Under the power outlet cover of a servo motor, a seal is needed against the motor's flat top. It must keep out hosed water and stand the motor's heat. X is from the centreline, y from the cover's front edge.

- Cover: 36 x 32.5 mm, corners R1, with a wall 1.8 mm thick at its rim. The motor's flat is 34.6 wide. It has a joint between two metal parts at y = 29.5, which must be sealed over.
- Two collars, 5 mm across at x = ±13, y = 13, hold the cover 0.9 mm off the metal.
- Open area needed: a notch at x = ±6.65, y = 23.5 to 29.5, and an earth washer 6 mm across at x = 11.5, y = 22.
- A rubber bush round the lead presses down at y = 2.4 to 8.4.
- Behind it, from y = 9.8 to 12.8, a hexagonal crimp ring, 10.2 mm across its corners, reaches down to 0.2 mm above the metal if a corner points down.
- Quantity: 100,000 a year.

Everything here is flat, so a steel-rule die cuts it from silicone sheet, which takes the heat. At 1.2 mm thick it is squeezed to 0.9, a quarter, by the height of the collars.

The outline is the cover's. The window is 29.8 mm wide, from y = 18 to 29.5, and clears the earth washer by 0.4 mm. It leaves 3.1 mm of rubber at each side, of which 2.4 lies on the motor's flat. The cover's wall presses only on the outer 1.8 mm, so beside the window the seal on the flat is 1.1 mm wide. Behind the window a 3 mm strip lies beyond the metal joint, and the side strips cross it.

In front the sheet stays whole, so the bush has rubber to press on. A bay 12 mm wide runs forward from the window to y = 9.6, because a corner of the crimp ring can hang lower than the squeezed gasket's top. The collars pass through 5.1 mm holes, each with about 2.4 mm of rubber to the nearest edge.

The model, in OpenSCAD:

```openscad
// Outlet gasket. Its y counts from a datum on the motor: the cover's front edge lies at y = 22.5.

$fn = 96;

STOP_D = 5;  // collars that take a cover's screws past its gasket
STOP_HOLE = STOP_D + 0.1;
OUTLET_W = 36;
OUTLET_Z = [22.5, 55];
OUTLET_R = 1;
OUTLET_GASKET_T = 1.2;
OUTLET_WALL = 1.8;
OUTLET_SCREW = [13, 35.5];
BUSH_SEAT = [11, 6];  // width and length
OUTLET_RIB_T = 1.2;
CRIMP_RING_PLAY = 0.2;  // to the ribs before and behind it
OUTLET_WINDOW = [29.8, 40.5, 52];  // width, from and to
OUTLET_BAY_W = 12;  // of the window, under the crimp ring

BUSH_START = OUTLET_Z[0] + OUTLET_WALL + 0.6;
POWER_RING_Z = BUSH_START + BUSH_SEAT[1] + OUTLET_RIB_T + CRIMP_RING_PLAY;

// A rounded rectangle, centred on x, between two values of y.
module rounded_rectangle(width, start, end, radius) {
    translate([-width / 2 + radius, start + radius])
        offset(r = radius)
            square([width - 2 * radius, end - start - 2 * radius]);
}

// The window of the outlet gasket, with a bay under the crimp ring.
module window() {
    width = OUTLET_WINDOW[0];
    start = OUTLET_WINDOW[1];
    end = OUTLET_WINDOW[2];
    // rounds the inner corners between bay and window
    offset(r = -2) offset(delta = 2) {
        rounded_rectangle(width, start, end, 2);
        rounded_rectangle(OUTLET_BAY_W, POWER_RING_Z - CRIMP_RING_PLAY, (start + end) / 2, 1);
    }
}

linear_extrude(height = OUTLET_GASKET_T)
    difference() {
        rounded_rectangle(OUTLET_W, OUTLET_Z[0], OUTLET_Z[1], OUTLET_R);
        window();
        for (side = [-1, 1])
            translate([side * OUTLET_SCREW[0], OUTLET_SCREW[1]])
                circle(d = STOP_HOLE);
    }
```
